- Fixes a sliding carriage to the toothed belt that drives it.
- Datum: the carriage's flat side, 26 mm high, at its mid-height.
- Belt: HTD 3M, 9 mm wide, centred on the datum height and running parallel to the side. Its smooth back is 3.4 mm from the side, and its teeth point away from it.
- The belt is closed and already lies on its pulleys, so it must be laid in from above.
- A separate keeper then closes the top; its underside is 5 mm above the datum.
- The belt's return run is 23 mm from the carriage's side.
- The carriage's side has two M4 threads for the clamp's screws, 18 mm apart along the belt and 9 mm below the datum.
- Pull: 70 N in service, 100 N peak, both ways.
- Inside a covered arm, 5 to 40 °C.
- 120 a year.

The belt has to drop in from above and then not slip, so the clamp holds it by its teeth. A slot 1.4 mm wide, open at the top, takes the belt's back, and eleven round pockets at 3 mm pitch take the teeth. At 100 N each tooth carries 9 N.

Such pockets, 1.9 mm across and over 9 mm deep, are slow to mill, and 120 a year would not pay for a mould. Printing in PA12 powder makes them at no extra cost.

The block is 34 mm long, so both ends fall between two teeth and none is pinched. It stands 12 mm off the carriage, well short of the return run. Its top is 4.8 mm above the datum, just over the belt's edge and 0.2 mm under the keeper.

Two 4.5 mm screw holes, 18 mm apart, pass below the belt, with 2.2 mm of wall between them and the slot.

The part in FreeCAD (millimetres):

```python
"""Belt clamp. The carriage's side lies at x = -46 and its mid-height at z = 0; the clamp stands off toward -x, with its middle at y = 60."""

import FreeCAD as App
import Part
from FreeCAD import Vector

CLEAR = {3: 3.4, 4: 4.5, 5: 5.5, 6: 6.6, 8: 9, 12: 12.5}  # screw clearance holes
CARRIAGE_X = (-46, 79)
CARRIAGE_T = 26
BELT_X = -60
PULLEY_D = 18.34
BELT_T = 1.4
BELT_W = 9
BELT_PITCH = 3
BELT_CLAMP_Y, BELT_CLAMP_TEETH, BELT_CLAMP_T, BELT_CLAMP_PITCH, BELT_CLAMP_Z = 60, 11, 12, 18, -9
BELT_CLAMP_L, BELT_CLAMP_TOP = BELT_CLAMP_TEETH * BELT_PITCH + 1, BELT_W / 2 + 0.3  # both ends lie between two teeth
X, Z = Vector(1, 0, 0), Vector(0, 0, 1)
SIDES = (-1, 1)  # right, left


def holes(d, places, depth):
    return [Part.makeCylinder(d / 2, depth, place, X) for place in places]


def block(x, y, z, r=0):
    """A block between two values on each axis, its upright edges rounded."""
    box = Part.makeBox(x[1] - x[0], y[1] - y[0], z[1] - z[0], Vector(x[0], y[0], z[0]))
    if r:
        upright = [e for e in box.Edges if abs(e.tangentAt(e.FirstParameter).z) > 0.99]
        box = box.makeFillet(r, upright)
    return box


def span(size, middle=0):
    return middle - size / 2, middle + size / 2


BELT_CLAMP_SCREWS = [Vector(CARRIAGE_X[0] - BELT_CLAMP_T, BELT_CLAMP_Y + s * BELT_CLAMP_PITCH / 2, BELT_CLAMP_Z) for s in SIDES]


def make_belt_clamp():
    belt = BELT_X + PULLEY_D / 2
    part = block((CARRIAGE_X[0] - BELT_CLAMP_T, CARRIAGE_X[0]), span(BELT_CLAMP_L, BELT_CLAMP_Y), (-CARRIAGE_T / 2 - 1, BELT_CLAMP_TOP), 2)
    part = part.cut(block((belt, belt + BELT_T), span(BELT_CLAMP_L, BELT_CLAMP_Y), (-BELT_W / 2, BELT_W)))
    for i in range(BELT_CLAMP_TEETH):  # for the teeth of an HTD 3M belt
        y = BELT_CLAMP_Y + (i - (BELT_CLAMP_TEETH - 1) / 2) * BELT_PITCH
        part = part.cut(Part.makeCylinder(0.95, 2 * BELT_W, Vector(belt - 0.3, y, -BELT_W / 2), Z))
    for hole in holes(CLEAR[4], BELT_CLAMP_SCREWS, BELT_CLAMP_T):
        part = part.cut(hole)
    return part.removeSplitter()


result = make_belt_clamp()
Part.show(result)
```
